- Top or bottom member of a small cupboard door, 415 mm wide. The same part must serve both places and both doors.
- Datum: the door's free edge.
- At the free edge it meets a 15 mm square stile whose ends are cut at 45 degrees.
- At 400 mm it meets the side of a 15 mm square hinge stile, which runs the door's full height.
- A 0.5 mm skin is spot-welded to the front.
- When the door shuts, the top rail's rear face strikes a stop. A 10 mm magnet there, 35 mm from the free edge, must attract it.
- Load: 30 N pushed against the free edge of a fully open door, shared by two rails.
- Outdoor cart; four per cart, 8,000 a year.

The magnet asks for a ferrous face, so the rail is mild steel and needs no separate catch plate. A stock tube of 15 x 15 x 0.7 mm is flush with both stiles and has flat faces for the skin in front and the stop behind.

Each rail takes 15 N at a lever of up to 400 mm. That is 6,000 N·mm, or 34 MPa on a section modulus of 177 mm³.

The two ends differ. At the free edge a 45 degree mitre meets the stile and closes the corner the user touches. At the other end the cut is square, because the hinge stile runs past it. The long side measures 400 mm. With no holes, the piece can be turned over, so one cut length serves top and bottom of both doors.

CAD program (FreeCAD, mm):

```python
"""Door rail, along x and centred on the origin. The door's free edge is at x = -200; +y points to the middle of the door's height."""

import FreeCAD as App
import Part
from FreeCAD import Vector

TUBE = 15
TUBE_R = 1                                       # corner radius of stock tube
WALL = 0.7
DOOR_W = 415
length = DOOR_W - TUBE
mitres = [-1]
w = TUBE
h = TUBE
wall = WALL


def rounded_bar(width, height, radius):
    """Bar along x, centred on the origin, with its long edges rounded."""
    bar = Part.makeBox(length, width, height, Vector(-length / 2, -width / 2, -height / 2))
    long_edges = [e for e in bar.Edges if e.BoundBox.XLength > length / 2]
    return bar.makeFillet(radius, long_edges)


bore = rounded_bar(w - 2 * wall, h - 2 * wall, TUBE_R - wall)
part = rounded_bar(w, h, TUBE_R).cut(bore)

for end in mitres:
    outline = Part.makePolygon([
        Vector(end * (length / 2 + w), -1.5 * w, -h),
        Vector(end * (length / 2 - 2 * w), 1.5 * w, -h),
        Vector(end * (length / 2 + w), 1.5 * w, -h),
        Vector(end * (length / 2 + w), -1.5 * w, -h),
    ])
    waste = Part.Face(outline).extrude(Vector(0, 0, 2 * h))
    part = part.cut(waste)

result = part
Part.show(result)
```
